- Front shell of a hand-held control pendant for a glue robot; it holds keypad, screen and circuit board. 300 a year, with no money for a mould.
- Datum: middle of the lower front edge; x across, y up the face, depth behind the face.
- Back shell: meets this one at depth 10. Half-widths 38 at y 3, 40 at y 105, 58 at y 133, 55 at y 202, taken at the corners before they are rounded by 14, 24, 16 and 12. The ends come to a corner on the middle line at y −3 and y 213; rounded by 150 and 200, they reach y −1.1 and y 209.
- Keypad: self-adhesive, 54 × 108 × 0.6 mm, centred at y 69. Its 35 mm wide tail goes inside at y 120.
- Screen: visible part 58 × 44 mm, centred at y 164.5.
- A separate 1 mm mask surrounds the screen and wraps over both sides, y 136 to 195, flush with the shell.
- Board: front face at depth 8. Tapping screws 2.9 mm come from behind at (±26, 28) and (±41, 188).
- Use: finger pressure on the keys, daily handling.

Without a mould, a shell with curved sides, recesses and bosses is best printed. PA12 powder needs no supports inside and is tough enough for a part that gets dropped. Tumbling smooths it for the hand.

The wall is 2.5 mm. The keypad lies in a recess 0.6 mm deep, with 0.3 mm of play all round, so its edge can't be picked off. That leaves 1.9 mm under the keys, so I put a grid of ribs, 2 × 2 mm, behind them to keep the face from giving under a finger. A slot of 37 × 2 mm lets the tail through.

Around the screen the outside is set back 1 mm for the mask, and the window is 58.6 × 44.6 mm.

Four 7 mm bosses reach back to the board's face. Their 2.3 mm holes take the tapping screws, so the same four screws hold back shell, board and front together.

The model, in FreeCAD:

```python
"""Pendant front."""

import math
import FreeCAD as App
import Part
from FreeCAD import Vector

BOTH = (-1, 1)
PENDANT_HALF = [(38, 3, 14), (40, 105, 24), (58, 133, 16), (55, 202, 12)]
PENDANT_ENDS, PENDANT_SEAM, PENDANT_T, PENDANT_WALL, PENDANT_EDGE = (-3, 213), 10, 26, 2.5, 8
PENDANT_SCREWS = [(s * x, y) for s in BOTH for x, y in ((26, 28), (41, 188))]
PENDANT_BOARD_Z = -8
BEZEL_Y, BEZEL_T = (136, 195), 1
SCREEN_Y, SCREEN_VIEW, KEYPAD_Y, KEYPAD_SIZE, KEY_PITCH = 164.5, (58, 44), 69, (54, 108), (12.5, 11.3)
TAIL_Y = 120
TAIL_W = 35


def oblong(x0, x1, y0, y1, r):
    return [(x0, y0, r), (x1, y0, r), (x1, y1, r), (x0, y1, r)]


def centred(size, r, at=(0, 0), play=0):
    return oblong(*[middle + s * (length / 2 + play) for middle, length in zip(at, size) for s in BOTH], r)


def mirrored(half):
    return [*half, *[(-x, *rest) for x, *rest in half[::-1]]]


def block(x0, x1, y0, y1, z0, z1):
    return Part.makeBox(x1 - x0, y1 - y0, z1 - z0, Vector(x0, y0, z0))


def outline(corners, z):
    """A face at height z through corners (x, y, radius)."""
    points = [Vector(x, y, z) for x, y, r in corners]
    arcs = []
    for i, corner in enumerate(points):
        r = corners[i][2]
        back = (points[i - 1] - corner).normalize()
        ahead = (points[(i + 1) % len(points)] - corner).normalize()
        half = back.getAngle(ahead) / 2
        reach = r / math.tan(half)
        middle = corner + (back + ahead).normalize() * (r / math.sin(half) - r)
        arcs.append((corner + back * reach, middle, corner + ahead * reach))
    edges = []
    for arc, following in zip(arcs, arcs[1:] + arcs[:1]):
        edges.append(Part.Arc(*arc).toShape())
        edges.append(Part.LineSegment(arc[2], following[0]).toShape())
    return Part.Face(Part.Wire(edges))


def prism(z, corners, length):
    return outline(corners, z).extrude(Vector(0, 0, length))


PENDANT_OUTLINE = [(0, PENDANT_ENDS[0], 150), *PENDANT_HALF, (0, PENDANT_ENDS[1], 200), *mirrored(PENDANT_HALF)[len(PENDANT_HALF):]]


def pendant_form(inset=0, play=0):
    """The pendant's outer form, or one that lies so far inside it; play narrows its sides further."""
    section = outline(PENDANT_OUTLINE, inset - PENDANT_T)
    if inset:
        section = section.makeOffset2D(-inset - play)
    form = section.extrude(Vector(0, 0, PENDANT_T - 2 * inset))
    rims = [e for e in form.Edges if abs(e.Vertexes[0].Z - e.Vertexes[-1].Z) < 1e-4]
    return form.makeFillet(PENDANT_EDGE - inset, rims)


def pendant_band(y0, y1, z0, z1):
    return block(-PENDANT_ENDS[1], PENDANT_ENDS[1], y0, y1, z0, z1)


inside = -PENDANT_WALL
shell = pendant_form()
shell = shell.cut(pendant_band(BEZEL_Y[0] - 0.25, BEZEL_Y[1] + 0.25, -PENDANT_T - 1, 1))
shell = shell.fuse(pendant_form(BEZEL_T, 0.2)).removeSplitter()
shell = shell.common(pendant_band(*PENDANT_ENDS, -PENDANT_SEAM, 1))
shell = shell.cut(pendant_form(PENDANT_WALL))

posts = [Part.makeCylinder(7 / 2, inside - PENDANT_BOARD_Z, Vector(x, y, PENDANT_BOARD_Z)) for x, y in PENDANT_SCREWS]

# ribs behind the keys
rib_x = KEYPAD_SIZE[0] / 2 + 7
rib_y = 4 * KEY_PITCH[1]
ribs = []
for i in range(-2, 3):
    y = KEYPAD_Y + i * 2 * KEY_PITCH[1]
    ribs.append(block(-rib_x, rib_x, y - 1, y + 1, inside - 2, inside))
for s in BOTH:
    x = s * KEY_PITCH[0]
    ribs.append(block(x - 1, x + 1, KEYPAD_Y - rib_y, KEYPAD_Y + rib_y, inside - 2, inside))
shell = shell.multiFuse(posts + ribs).removeSplitter()

for x, y in PENDANT_SCREWS:
    shell = shell.cut(Part.makeCylinder(2.3 / 2, 6, Vector(x, y, PENDANT_BOARD_Z)))
shell = shell.cut(prism(inside, centred(SCREEN_VIEW, 1, (0, SCREEN_Y), 0.3), PENDANT_WALL))
shell = shell.cut(prism(-0.6, centred(KEYPAD_SIZE, 4, (0, KEYPAD_Y), 0.3), 1))
shell = shell.cut(block(-TAIL_W / 2 - 1, TAIL_W / 2 + 1, TAIL_Y - 1, TAIL_Y + 1, inside, 0))  # the keypad's tail

result = shell.removeSplitter()
Part.show(result)
```
